A motor housing on an electric clamp is too short for the brake and encoder behind its motors, and its end cap is narrower than it is. This part bridges both. Coordinates y, z in mm; z = 0 is mid-height.

- Housing end: y -21 to 99, z ±25, stepped in to ±12.5 below y = -10. Its room spans y -7.5 to 95, z ±22.5, with ribs from y = 91, and runs on into the step to y = -18.5, z ±10.
- Cap: reaches y = 92; its spigot, 2 long, spans y -7.3 to 89.3, z ±22.3, corners R3.5.
- Gaskets 0.5 thick at both faces, to be squeezed to 0.4 and no further.
- M4 screws pass at y -4 and 72, z ±19. Rods inside the housing end 2 mm before this part's front face and meet it there.
- Brake, 32 diameter at y = 60, reaches 12.2 mm in; encoder, 26 diameter at y = 8, reaches 8.2 mm in; leads pass through.
- Length 21 between faces. Splash-proof. 2,000 a year.

The outside repeats the housing's stepped outline so that the gasket has a full face. The far side is solid from y = 89.5 to 99, which closes the strip that the narrower cap leaves open.

At the front a 2 mm spigot enters the housing with 0.5 mm of play, as an extrusion varies. The rods butt against it and set the gasket's squeeze. At the rear, a recess 1.6 mm deep takes the cap's 2 mm spigot. The spigot bottoms there and leaves exactly 0.4 mm for the gasket.

The window is as large as the screws allow. It is 41 mm high across the middle for brake and leads, and drawn in at both ends to keep metal round the four 4.5 mm holes.

Recess and spigot have different outlines, so a slice of extrusion would still need milling on both faces. At 2,000 a year I mill the whole part from 6061 flat bar. Two small dimples are drilled in the top.

The model, in build123d:

```python
"""Rear frame. The brief's y and z are x and y here; z runs forward from the rear face, where the cap sits."""

import math
from build123d import *

CLEARANCE = {2.5: 2.7, 3: 3.4, 4: 4.5, 5: 5.5, 6: 6.6, 8: 9}
DRILL_POINT = 140
EDGE = 0.3  # broken edges
ROD_Y = 34  # the brief's y, midway between the screw holes
HEAD_REAR = -156
ADAPTER_T = 4
PLATE_T = 12
HOUSING_L = 121
FRAME_L = 21
SEAM_GAP = 0.4
PLATE_FRONT = HEAD_REAR - ADAPTER_T
PLATE_REAR = PLATE_FRONT - PLATE_T
HOUSING_REAR = PLATE_REAR - SEAM_GAP - HOUSING_L
FRAME_REAR = HOUSING_REAR - SEAM_GAP - FRAME_L
PACK_NEAR, PACK_FAR, PACK_H, REBATE_Y, REBATE_Z = -21, 99, 25, -10, 12.5
WALL = 2.5
RIB_Y = 91
HOUSING_HALF = [(PACK_FAR, PACK_H, 2), (REBATE_Y, PACK_H, 2), (REBATE_Y, REBATE_Z, 4.5), (PACK_NEAR, REBATE_Z, 2)]
ROOM_NEAR = REBATE_Y + WALL
ROOM_H = PACK_H - WALL
CAP_FAR = 92
SPIGOT_PLAY = 0.5
REAR_SPIGOT = 2
FIT_NEAR = ROOM_NEAR + SPIGOT_PLAY
FIT_H = ROOM_H - SPIGOT_PLAY
FRAME_SPIGOT_HALF = [(RIB_Y - SPIGOT_PLAY, FIT_H, 2), (FIT_NEAR, FIT_H, 2)]
FRAME_RECESS_HALF = [(CAP_FAR - WALL, ROOM_H, 3.5), (ROOM_NEAR, ROOM_H, 3.5)]
FRAME_RECESS_DEPTH = REAR_SPIGOT - SEAM_GAP
WINDOW_HALF = [(87.5, 15.3, 4.5), (70, 15.3, 4), (64, 20.5, 4.5), (4, 20.5, 4.5), (-5.5, 11, 4.5)]
DIMPLES, DIMPLE_D, DIMPLE_DEPTH = [(-306, 79), (-299, 38)], 3, 1  # on the top face: place along the clamp, on the scale of FRAME_REAR, and the brief's y
TIE_HOLES = [(ROD_Y + i * 38, j * 19) for i in (-1, 1) for j in (-1, 1)]


def outline(corners):
    """A face through corners (x, y, radius)."""
    with BuildSketch() as flat:
        Polygon(*[c[:2] for c in corners], align=None)
        for x, y, radius in corners:
            if radius:
                fillet(flat.vertices().sort_by_distance((x, y, 0))[0], radius)
    face = flat.face()
    return face if face.normal_at().Z > 0 else -face


def symmetric(half):
    return outline(half + [(x, -y, r) for x, y, r in reversed(half)])


def section(*points):
    """Half the section of a turned piece, through (diameter, z)."""
    return Face(Wire.make_polygon([(d / 2, 0, z) for d, z in points]))


class Drilled(BasePartObject):
    """A hole down from each location, in steps (diameter, depth), ending in the drill's point."""

    def __init__(self, *steps, sink=0, point=True):
        points, top = [(0, 0)], 0
        for d, depth in steps:
            points += [(sink, 0), (d, (d - sink) / 2)] if sink and not top else [(d, -top)]
            points.append((d, -depth))
            top = depth
        points.append((0, -top - point * d / 2 / math.tan(math.radians(DRILL_POINT / 2))))
        super().__init__(Solid.revolve(section(*points), 360, Axis.Z), mode=Mode.SUBTRACT)


def facing(origin, normal):
    return Plane(origin, z_dir=normal).location


with BuildPart() as frame:
    extrude(symmetric(HOUSING_HALF), FRAME_L)
    extrude(Pos(0, 0, FRAME_L) * symmetric(FRAME_SPIGOT_HALF), REAR_SPIGOT)
    chamfer(frame.faces().sort_by(Axis.Z)[-1].edges(), EDGE)
    extrude(symmetric(FRAME_RECESS_HALF), FRAME_RECESS_DEPTH, mode=Mode.SUBTRACT)
    extrude(symmetric(WINDOW_HALF), FRAME_L + REAR_SPIGOT, mode=Mode.SUBTRACT)
    with Locations(*TIE_HOLES):
        Hole(CLEARANCE[4] / 2)
    with Locations(*[facing((y, PACK_H, x - FRAME_REAR), (0, 1, 0)) for x, y in DIMPLES]):
        Drilled((DIMPLE_D, DIMPLE_DEPTH))

result = frame.part
```
